Design the upright wall of the two end girders in a crab frame; each girder has two walls, so four are needed a year. The frame is 800 mm deep. Measured from its centre line, the side girders' inner faces stand 2,650 mm to the left and right, and the wall joins them. Horizontal plates 640 mm wide and 30 mm thick close the box between each pair of walls, top and bottom. On the inner wall, diagonal beams that carry a heavy vessel arrive 841 mm to each side of the centre, each bringing up to 550 kN. The frame is indoors and moves slowly.

Each diagonal's 550 kN acts about 1.81 m from the side girder, which makes roughly 1,000 kN m. One wall alone, 800 × 30 mm, would bend to about 310 MPa. As part of the closed box the figure falls to about 48 MPa if both walls share the load, and to 97 MPa if the inner half carries it alone, so the wall is welded to both horizontal plates along its whole length. Shear in the inner wall is 550,000 / (800 × 30) = 23 MPa.

The piece is therefore a plain S355 flat of 800 × 30 mm, sawn to 5,300 mm to fit between the side girders. It keeps the frame's full depth, so the closing plates sit between the walls. The outer wall carries less but is made the same, which leaves one piece to cut and no way to mix them up.

The part in CadQuery (millimetres):

```python
"""Crab end web."""

import cadquery as cq

WALL = 30
GIRDER_W = 700
CRAB_X = 3350
CRAB_LOW = 5100
CRAB_TOP = 5900
CRAB_H = CRAB_TOP - CRAB_LOW

result = cq.Workplane("XY").box(CRAB_H, WALL, 2 * (CRAB_X - GIRDER_W))
```
